- Function: takes a robot wrist's drive from a bevel gear at one end to a spur gear at the other.
- All positions are distances from the bevel gears' apex.
- Bevel gear: 15 bore, 5 mm keyway, back at 35, then a 0.5 shim. The middle of its teeth is at 17, and 17 off the axis.
- Ball bearings, 15 x 32 x 9: at 35.5 to 44.5 and 96.5 to 105.5.
- Shaft seal for 20 mm: at 89.5 to 96.5, between two oil rooms.
- Two washers to 108.5, then the spur gear (15 bore, 5 mm keyway, 56 pitch diameter) to 134, held by a circlip.
- Another 15 mm shaft, at right angles, ends 13 mm from the apex; a cover lies at 140.8.
- 20 Nm at peak, up to 7,000 rpm, in oil.
- Two are used in each arm, so 2,000 a year.

Seal and bearings settle the form: 20 mm in the middle and 15 at both ends. The middle runs from 44.5 to 96.5, so its two shoulders locate the bearings and its surface carries the seal.

With a square edge, the middle would be a step of 2.5 mm that cuts the seal's lips as it goes on. So it begins with a smooth cone, from 18 mm across at 44.5 to 20 mm at 47, and the seal goes on from the bevel gear's end. Its free lips are wider than 18 mm, so they pass the cone's small end. The bearing needs a shoulder of 17 mm, so 18 still locates it. The edge at 96.5 stays square, as no lip crosses it.

At 7,000 rpm that surface moves at 7.3 m/s under the lip. It is therefore induction hardened, and ground in one holding with both journals, so that all three run true. The rest stays quenched and tempered 42CrMo4, tough enough for keyseats.

The shaft starts at 13, which keeps its corner more than 7 mm from the other shaft's, and ends at 137.5, 3 mm under the cover. The bevel gear bends it most: it pushes with 20 / 0.017 = 1.2 kN, 23 mm from the bearing's middle. That is 27 Nm, or 82 MPa. At a keyseat, 20 Nm adds 34 MPa of torsion.

The part in build123d (millimetres):

```python
"""Cross shaft."""

import math
from typing import NamedTuple
from build123d import *

class Holes(NamedTuple):
    """Equal holes at points of a plane whose z points out of the metal."""
    plane: Plane
    points: list
    d: float
    depth: float
    kind: str = "through"  # or blind, tapped, reamed
    fine: float = 0  # pitch of a fine thread
    counterbore: tuple = ()  # diameter, depth
    countersink: float = 0
    flat: bool = False  # cut by a flat-bottom drill

    @property
    def pitch(self):
        return self.fine or COARSE[self.d]

    @property
    def drill(self):
        return {"tapped": lambda: round(self.d - self.pitch, 2), "reamed": lambda: self.d - (0.25 if self.d > 6 else 0.1)}.get(self.kind, lambda: self.d)()

    @property
    def drill_depth(self):
        return self.depth + (2 * self.pitch if self.kind == "tapped" else 2 if self.kind == "reamed" else 0)

    @property
    def point_depth(self):
        return self.drill_depth + (0 if self.flat else 0.3 * self.drill)

    def places(self, lift=0):
        return [self.plane.location * Pos(x, y, lift) for x, y in self.points]


def polar(r, angle, centre=(0, 0)):
    return centre[0] + r * math.cos(math.radians(angle)), centre[1] + r * math.sin(math.radians(angle))


def face(origin, normal):
    """A plane that looks along normal; its x is the piece's x, or the piece's z where normal lies along x."""
    return Plane(origin, x_dir=(0, 0, 1) if abs(normal[0]) == 1 else (1, 0, 0), z_dir=normal)


def groove(r, floor, z, width):
    """The corners of a turned groove that starts at z."""
    return [(r, z), (floor, z), (floor, z + width), (r, z + width)]


FRONT = (1, 0, 0)
LEFT = (0, 1, 0)
CENTRE = [(0, 0)]
COARSE = {3: 0.5, 4: 0.7, 5: 0.8, 6: 1, 8: 1.25, 10: 1.5, 12: 1.75, 16: 2, 20: 2.5}
SHAFT_CLIP = {15: (1, 14.3, 1.1), 20: (1.2, 19, 1.3), 30: (1.5, 28.6, 1.6), 45: (1.75, 42.5, 1.85)}  # DIN 471: ring, groove diameter and width
KEY_5 = (5, 5, 3, 2.3)
KEY_LENGTH = 14
LEAD = 0.5  # lead-in chamfer
SHIM = 0.5  # behind each mitre gear; picked from 0.1 to 1, by gauging its seat, to give the mounting distance marked on the gear
CROSS_PIN = 6
CROSS_GEAR_Y = (-134, -118)
SMALL_MITRE = (2, 20, 8, 15, 24, 35)
SMALL_SEAT = SMALL_MITRE[5] + SHIM
TOE = 13  # from the apex to the end of a shaft that carries a small mitre gear


def outline(plane, points, radius=0):
    with BuildSketch(plane) as sketch:
        with BuildLine():
            Polyline(*points, close=True)
        make_face()
        if radius:
            fillet(sketch.vertices(), radius)
    return sketch.sketch


def chamfered(profile):
    """A profile of (r, z) corners; a third number breaks that corner by so much."""
    points = []
    for before, here, after in zip(profile[-1:] + profile[:-1], profile, profile[1:] + profile[:1]):
        if len(here) == 2:
            points.append(here)
            continue
        for other in (before, after):
            share = here[2] / math.dist(here[:2], other[:2])
            points.append((here[0] + (other[0] - here[0]) * share, here[1] + (other[1] - here[1]) * share))
    return points


def turned(profile, plane=Plane.XY):
    """A profile of (r, z) corners revolved about the plane's z."""
    with BuildPart() as part:
        revolve(outline(Plane(plane.origin, plane.x_dir, -plane.y_dir), chamfered(profile)), Axis(plane.origin, plane.z_dir))
    return part.part


def drill(*patterns):
    """Cuts the holes from the part that is being built; threads are plain, at their major diameter."""
    tools = []
    for h in patterns:
        profile = [(0, 0.5), (h.d / 2, 0.5)]
        if h.counterbore:
            profile = [(0, 0.5), (h.counterbore[0] / 2, 0.5), (h.counterbore[0] / 2, -h.counterbore[1]), (h.d / 2, -h.counterbore[1])]
        if h.countersink:
            profile = [(0, 0.5), (h.countersink / 2 + 0.5, 0.5), (h.d / 2, (h.d - h.countersink) / 2)]
        if h.kind == "through":
            profile += [(h.d / 2, -h.depth - 0.5), (0, -h.depth - 0.5)]
        else:
            profile += [(h.d / 2, -h.depth), (h.drill / 2, -h.depth)] * (h.drill < h.d)
            profile += [(h.drill / 2, -h.drill_depth), (0, -h.point_depth)]
        hole = turned(profile)
        tools += [hole.moved(place) for place in h.places()]
    add(tools, mode=Mode.SUBTRACT)


PRESSURE, BACKLASH = 20, 0.1


def half_tooth(module, teeth, r, more=-BACKLASH):
    """Half the angle that an involute tooth takes at radius r; it is so much more than half a pitch thick."""
    involute = lambda a: math.tan(a) - a
    base = module * teeth / 2 * math.cos(math.radians(PRESSURE))
    return math.degrees((math.pi / 2 + more / module) / teeth + involute(math.radians(PRESSURE)) - involute(math.acos(min(base / r, 1))))


def spline_outline(s, more=0):
    """A splined section as the broach cuts it, with a tooth about +X; a shaft's teeth are so much thicker."""
    inner, outer, step = s.bore / 2 - 0.1, s.d / 2, 360 / s.teeth
    flank = [(r, half_tooth(s.module, s.teeth, r, more)) for r in (inner, (inner + outer) / 2, outer)]
    foot = flank[0][1]
    with BuildSketch(mode=Mode.PRIVATE) as sketch:
        with BuildLine():
            for k in range(s.teeth):
                for way in (-1, 1):
                    Line(*(polar(r, k * step + way * foot) for r in (s.root_r, inner)))
                    ThreePointArc(*(polar(r, k * step + way * half) for r, half in flank))
                CenterArc((0, 0), outer, k * step - flank[-1][1], 2 * flank[-1][1])
                CenterArc((0, 0), s.root_r, k * step + foot, step - 2 * foot)
        make_face()
    return sketch.sketch.face()


def cut_splines(s, start, end, more):
    gaps = Face(Wire.make_circle(s.tip_r + 0.1)) - spline_outline(s, more)
    add([Solid.extrude(Pos(0, 0, start) * gap, (0, 0, end - start)) for gap in gaps.faces()], mode=Mode.SUBTRACT)


def key_shape(key, d, z, length=KEY_LENGTH):
    """A parallel key in the +X side of a shaft, its middle at z."""
    with BuildPart() as part:
        with BuildSketch(face((d / 2 - key[2], 0, z), FRONT)):
            SlotOverall(length, key[0])
        extrude(amount=key[1])
    return part.part


def clip_groove(d, r, z):
    """The corners of a circlip's groove that starts at z, on a shaft of nominal size d."""
    _, floor, width = SHAFT_CLIP[d]
    return groove(r, floor / 2, z, width)


BEARING_6002 = (15, 32, 9)
SLEEVE_SPAN = 70
CROSS_BEARINGS = (SMALL_SEAT, SMALL_SEAT + SLEEVE_SPAN - BEARING_6002[2])


class Shaft(NamedTuple):
    profile: list
    keys: tuple = ()  # (key, diameter, z)
    pins: tuple = ()  # (diameter of the shaft, z)
    splines: tuple = ()  # (size, from, to, what its teeth are thicker than the hub's gaps)

    @property
    def holes(self):
        return [cross_hole(d, z) for d, z in self.pins]


def cross_hole(d, z):
    return Holes(face((0, d / 2, z), LEFT), CENTRE, CROSS_PIN, d)


MITRE_KEY = 12  # from a shaft's end to the middle of its mitre gear's key
CROSS_END = -CROSS_GEAR_Y[0]
CROSS_CONE = (1, 2.5)  # height and length of the smooth cone over which the seal goes on, from the mitre gear's end
CROSS_SHAFT = Shaft([(0, TOE), (7.5, TOE, LEAD), (7.5, CROSS_BEARINGS[0] + BEARING_6002[2]), (10 - CROSS_CONE[0], CROSS_BEARINGS[0] + BEARING_6002[2]), (10, CROSS_BEARINGS[0] + BEARING_6002[2] + CROSS_CONE[1]), (10, CROSS_BEARINGS[1]), (7.5, CROSS_BEARINGS[1]),
                     *clip_groove(15, 7.5, CROSS_END), (7.5, CROSS_END + 3.5, LEAD), (0, CROSS_END + 3.5)], ((KEY_5, 15, TOE + MITRE_KEY), (KEY_5, 15, CROSS_END - 11)))
shaft = CROSS_SHAFT

with BuildPart() as part:
    add(turned(shaft.profile))
    for key in shaft.keys:
        add(key_shape(*key), mode=Mode.SUBTRACT)
    for splines in shaft.splines:
        cut_splines(*splines)
    if shaft.pins:
        drill(*shaft.holes)

result = part.part
```
